- Keeps a motor coil's wire off one side of its steel tooth. Datum: motor axis, x outward along the tooth's middle, y across.
- Steel to cover, 40 long: flank at y = 2.1 from x = 14.3 to 20; yoke face at x = 20, out to the next tooth's seam at y = 5.36; shoe face, sloping 50° to the flank, from x = 14.3 to its tip at (13.75, 2.75).
- The wire, Ø0.87, lies up to y = 4.68 against the yoke. The coil is planned with 0.2 mm between wire and steel.
- Supply 48 V. Winding about 130 °C.
- Wound over under tension, then potted.
- 240,000 a year.

A folded film takes little of the slot, where a moulded wall would cost copper. A class F (155 °C) laminate of aramid paper and PET, 0.2 mm thick, is cut flat on a steel-rule die and folded hot. At 48 V the thickness serves handling and wire pressure more than voltage. Plain PET film is usually rated for about 130 °C, which would leave no thermal margin. Hot spots in a winding usually run some 10 °C above its average, and there plain PET would fall short by about as much. At such a spot, about 140 °C, the laminate has some 15 °C in hand.

The strip is 40 mm long, like the tooth, and has two folds with an inner radius of 0.2. Its outer leaf runs up the yoke to y = 5.1. That is 0.4 mm past the last wire and 0.2 short of the seam, so it isn't trapped when the teeth close. The inner leaf follows the shoe's slope just to its tip.

CAD program (CadQuery, mm):

```python
"""Slot liner. Lies between coil and tooth."""

import math
import cadquery as cq

stack = 40
tooth_w = 4.2
yoke_x = 20
shoe_x = 14.3
shoe_angle = 50
liner_t, liner_r, liner_flaps = 0.2, 0.2, (2.6, 0.7)  # class F laminate of aramid paper and PET


def polar(radius, angle):
    return radius * math.cos(math.radians(angle)), radius * math.sin(math.radians(angle))


def lean(height, angle):
    """How far a face with that draft leans over that height."""
    return height * math.tan(math.radians(angle))


def prism(points, height):
    """A prism on the outline through the points; a third number rounds that corner."""
    body = cq.Workplane("XY").polyline([p[:2] for p in points]).close().extrude(height)
    for x, y, radius in (p for p in points if len(p) > 2):
        corner = cq.selectors.NearestToPointSelector((x, y, height / 2))
        body = body.edges("|Z").edges(corner).fillet(radius)
    return body


def liner_section():
    y, outer = tooth_w / 2, liner_r + liner_t
    root = shoe_x + lean(liner_t, shoe_angle / 2)
    flap = polar(lean(outer, shoe_angle / 2) + liner_flaps[1], 180 - shoe_angle)
    across = polar(liner_t, 90 - shoe_angle)
    tip, top = (shoe_x + flap[0], y + flap[1]), y + outer + liner_flaps[0]
    return [(yoke_x, top), (yoke_x, y, outer), (shoe_x, y, outer), tip, (tip[0] + across[0], tip[1] + across[1]),
            (root, y + liner_t, liner_r), (yoke_x - liner_t, y + liner_t, liner_r), (yoke_x - liner_t, top)]


result = prism(liner_section(), stack)
```
